A rear-projection display box needs its back wall: 60 a year, indoors, black. The wall carries the folding mirror and lets out the heat of a 300 W projector.

Measure s down the wall from its upper bend. The two side panels give the outline: a main run of 682 mm, above it a short run of 58 mm turned 40.6° toward the screen, and below it one of 64 mm turned 21.6°. The side panels close in toward the rear, so the width between them is 908 mm at s = 0 and 847 mm at s = 682. They meet the wall's inside at 75.7° from flat.

Thread-forming 4.8 mm screws come through each side panel at s = 60, 340 and 620, 18 mm in from the wall's outer face.

The 3 kg mirror covers s = 140 to 665 and 380 mm each side of the middle. Two glued battens, 210 mm each side of the middle, hold it 25 mm off the wall.

One folded sheet makes all three runs, so there is no seam where light could leak at the bends. I choose 2 mm 5052-H32, laser-cut, folded on the brake and powder coated.

The upper and lower runs are flanges bent by 40.6° and 21.6°, each 2 mm short of the side panels' corners. Along both sides, 30 mm flanges folded by 75.7° lie flat inside the side panels. They stop 28 mm short of each end to keep clear of the other bends. The side panels spread toward the screen, so runs with square ends would leak light through a gap that grows from 4 mm at the bend to 15 mm beside the upper run, and from 4 to 7 mm beside the lower one. Both runs, and the 26 mm of wall next to them, therefore follow the side panels at 1 mm: the upper run is 906 mm wide at its bend and 928 mm at its edge, the lower one 845 and 851 mm. A 2 mm relief parts this wider wall from each end of the side flanges, so that the sheet doesn't tear when they are folded; it leaves a hole of 2 × 3 mm there. Six 3.8 mm pilot holes let the screws form their own thread, without nuts in a closed box.

Warm air rises, so the vents sit in the upper half: five slots of 680 × 22 mm across the wall, from s = 70 to 310. The 25 mm gap keeps the lower ones open behind the mirror. The 38 mm strips between them, and the plain sheet below, give the battens their glue faces.

The model, in CadQuery:

```python
"""Pod back."""

from math import cos, dist, radians, sin, tan
import cadquery as cq

RAIL_TUBE = (50, 50, 4, 6)
POST_TUBE = (150, 30, 3, 0)
SKIN = 2
FRAME_TOP = 960
POD_R = 1266
POD_HALF = 724
POD_FOOT = FRAME_TOP - RAIL_TUBE[1]
POD_TOP = 2600
POD_BACK, POD_TAPER, LAP = POD_R + POST_TUBE[0], radians(14.5), 30
POD_LINE = [(POD_BACK, POD_TOP + SKIN), (2415, 2205), (2460, 2168), (2578, 1496), (2565, 1433), (POD_BACK, POD_FOOT)]
POD_PILOT = 3.8
PLAY, RELIEF = 1, 2  # beside each side panel; between the widened wall and a side flange
Z = cq.Vector(0, 0, 1)
BOTH = (1, -1)


def setback(angle):
    """From a mould line to the start of its bend."""
    return 2 * SKIN * tan(angle / 2)


def crossing(p, u, q, v):
    """Where the level line from p along u meets that from q along v."""
    return p + u * ((q - p).cross(v).z / u.cross(v).z)


def folded(corners, t, flanges):
    """Sheet whose outside lies on z = 0, with an inner bend radius of t. corners: the outside mould lines, anticlockwise;
    flanges: {edge: (angle, outside length, inset of both ends)}, folded toward +z."""
    corners = [cq.Vector(*c) for c in corners]
    ways = [(b - a).normalized() for a, b in zip(corners, [*corners[1:], corners[0]])]
    setbacks = [setback(flanges[k][0]) if k in flanges else 0 for k in range(len(corners))]
    lines = [(c + Z.cross(w) * s, w) for c, w, s in zip(corners, ways, setbacks)]
    flat = [crossing(*lines[k - 1], *lines[k]) for k in range(len(lines))]
    sheet = cq.Workplane("XY").polyline([(p.x, p.y) for p in flat]).close().extrude(t)
    for k, (angle, length, margin) in flanges.items():
        leg = length - setbacks[k]
        u, v = leg * cos(angle), leg * sin(angle)
        width = (flat[(k + 1) % len(flat)] - flat[k]).Length - 2 * margin
        flange = (
            cq.Workplane(cq.Plane(flat[k] + ways[k] * margin, ways[k].cross(Z), ways[k] * -1))
            .moveTo(0, 0)
            .threePointArc(
                (2 * t * sin(angle / 2), 2 * t - 2 * t * cos(angle / 2)),
                (2 * t * sin(angle), 2 * t - 2 * t * cos(angle)),
            )
            .line(u, v)
            .line(-t * sin(angle), t * cos(angle))
            .line(-u, -v)
            .threePointArc((t * sin(angle / 2), 2 * t - t * cos(angle / 2)), (0, t))
            .close()
            .extrude(-width)
        )
        sheet = sheet.union(flange)
    return sheet


def seen_from(place, body):
    return body.val().moved(place.location.inverse)


POD_SIDES = [
    cq.Plane(
        (POD_BACK, way * (POD_HALF + SKIN), 0),
        (cos(POD_TAPER), -way * sin(POD_TAPER), 0),
        (-sin(POD_TAPER), -way * cos(POD_TAPER), 0),
    )
    for way in BOTH
]
POD_SIDE_LINE = [cq.Vector((x - POD_BACK) / cos(POD_TAPER), z) for x, z in POD_LINE]


def pod_skin_place(k):
    """The sheet on edge k of the pod's outline: x runs along the edge, z into the pod."""
    (x0, z0), (x1, z1) = POD_LINE[k : k + 2]
    return cq.Plane((x0, 0, z0), (x1 - x0, 0, z1 - z0), (z1 - z0, 0, x0 - x1))


def half_width(k, x, play=PLAY):
    """Half the width of the sheet on edge k, x along it, with play to each side panel."""
    half = POD_HALF + SKIN - SKIN / cos(POD_TAPER) - play
    return half - (pod_skin_place(k).toWorldCoords((x, 0, 0)).x - POD_BACK) * tan(POD_TAPER)


def stretch(a, b, place="XY"):
    """Flat sheet between two ends (x, half the width)."""
    return cq.Workplane(place).polyline([a, b, (b[0], -b[1]), (a[0], -a[1])]).close().extrude(SKIN)


place = pod_skin_place(2)
wall = dist(*POD_LINE[2:4])
side_angle = place.zDir.getAngle(POD_SIDES[0].zDir)
side_bend = setback(side_angle) * dist((0, half_width(2, 0)), (wall, half_width(2, wall))) / wall  # measured square to the wall's length


def bevel(k):
    return place.zDir.getAngle(pod_skin_place(k).zDir), dist(*POD_LINE[k : k + 2]) - 2, PLAY - side_bend


# The wall, with a flange inside each side panel
first, last = half_width(2, 0, 0), half_width(2, wall, 0)
side = (side_angle, LAP, 28)
back = folded(
    [(0, -first), (wall, -last), (wall, last), (0, first)],
    SKIN,
    {0: side, 2: side, 3: bevel(1), 1: bevel(3)},
)

# The screws through both side panels into the flanges
along = (POD_SIDE_LINE[3] - POD_SIDE_LINE[2]).normalized()
spots = [POD_SIDE_LINE[2] + along * s + along.cross(Z) * 18 for s in (60, 340, 620)]
for panel, hand in zip(POD_SIDES, BOTH):
    screws = (
        cq.Workplane(panel)
        .pushPoints([(p.x, hand * p.y) for p in spots])
        .circle(POD_PILOT / 2)
        .extrude(3 * SKIN)
    )
    back = back.cut(seen_from(place, screws))

# Both runs, and the wall between them and the side flanges, follow the side panels
for k, end, corner, way in ((1, 0, dist(*POD_LINE[1:3]), 1), (3, wall, 0, -1)):
    angle, length, _ = bevel(k)
    bend = setback(angle)
    start, stop, edge = end + way * bend, end + way * (bend + 28 - RELIEF), corner - way * length
    back = back.union(stretch((start, half_width(2, start)), (stop, half_width(2, stop))))
    run = stretch((corner - way * bend, half_width(2, start)), (edge, half_width(k, edge)), pod_skin_place(k))
    back = back.union(seen_from(place, run))

slots = cq.Workplane("XY").pushPoints([(x, 0) for x in range(70, 311, 60)]).slot2D(680, 22, 90).extrude(SKIN)
result = back.cut(slots)
```
